In a demonstration of a vacuum line, this is the lower of two stacked in-line units. It is a solid dummy, green, and one is needed.

Measure from the centre of its underside, x to the right, y to the rear, z up.

- It stands on a white deck. Two 3 mm wood screws come up through the deck at x = -11 and +11 and reach 16.3 into it.
- The upper unit, 52 mm across, sits on top, centred. Two 6 x 30 wooden dowels at y = -11 and +11 join them, half in each.
- A soft hose, 5 mm outside, leaves toward the front left, at 225° from x and z = 8. It must hold by itself against a light tug.

Nothing else stands within 40 mm of the axis. No screws may show from the front or above.

Screws from below and dowels from above both want wood, so the unit is turned from beech and painted green. No inserts are needed.

It takes the upper unit's 52 mm diameter, so the two read as one stack, and is 28 high. The top edge has R1.

The dowel holes are 16 deep and the screw pilots 18, which together is more than the height. They don't meet, because the dowels lie on one axis and the screws on the other, almost 16 mm apart between centres. The pilots are 2.1 across, so the 3 mm screws bite.

The hose hole is drilled square to the wall. It is 5 mm wide for the first 4 mm, to lead the hose in, then 4.5 down to a depth of 12, which squeezes the hose by a tenth and keeps it there.

The model, in FreeCAD:

```python
"""Green cylinder."""

import math

import FreeCAD as App
import Part
from FreeCAD import Vector

PILOT_D, PILOT_DEPTH, WOOD_PITCH = 2.1, 18, 22
DOWEL_D = 6
DOWEL_DEPTH = 16
DOWEL_PITCH = 22
HOSE_D = 5  # silicone hose 5 x 2, whose thick wall stays round in bends
PORT_LEAD, PORT_GRIP_D, PORT_DEPTH = 4, 4.5, 12  # a hole of the hose's size, then one that squeezes it by 10%
STACK_D = 52
GREEN_H = 28
GREEN_EDGE_R = 1
GREEN_PORT_Z, GREEN_PORT_ANGLE = 8, 225


def polar(origin, length, angle):
    """The point at that length and angle from origin."""
    a = math.radians(angle)
    return origin + Vector(length * math.cos(a), length * math.sin(a), 0)


WOOD_PAIR = [(side * WOOD_PITCH / 2, 0) for side in (-1, 1)]
PILOTS = [Vector(x, y, 0) for x, y in WOOD_PAIR]
DOWELS = [(0, side * DOWEL_PITCH / 2) for side in (-1, 1)]
GREEN_DOWEL_HOLES = [Vector(x, y, GREEN_H) for x, y in DOWELS]


def circles(part, radius, z):
    """The part's circular edges of that radius at that height."""
    return [
        e for e in part.Edges
        if isinstance(e.Curve, Part.Circle) and abs(e.Curve.Radius - radius) < 1e-3 and abs(e.Curve.Center.z - z) < 1e-3
    ]


def port(radius, height, angle):
    """A hose hole in an upright wall, to be cut from it."""
    axis = Vector(0, 0, height)
    inward = polar(Vector(0, 0, 0), -1, angle)
    # the lead starts 1 mm outside the wall
    lead = Part.makeCylinder(HOSE_D / 2, PORT_LEAD + 1, polar(axis, radius + 1, angle), inward)
    grip = Part.makeCylinder(PORT_GRIP_D / 2, PORT_DEPTH, polar(axis, radius, angle), inward)
    return lead.fuse(grip)


green = Part.makeCylinder(STACK_D / 2, GREEN_H)
green = green.makeFillet(GREEN_EDGE_R, circles(green, STACK_D / 2, GREEN_H))
for p in GREEN_DOWEL_HOLES:
    green = green.cut(Part.makeCylinder(DOWEL_D / 2, DOWEL_DEPTH, p, Vector(0, 0, -1)))
for p in PILOTS:
    green = green.cut(Part.makeCylinder(PILOT_D / 2, PILOT_DEPTH, p))
green = green.cut(port(STACK_D / 2, GREEN_PORT_Z, GREEN_PORT_ANGLE))

result = green.removeSplitter()
Part.show(result)
```
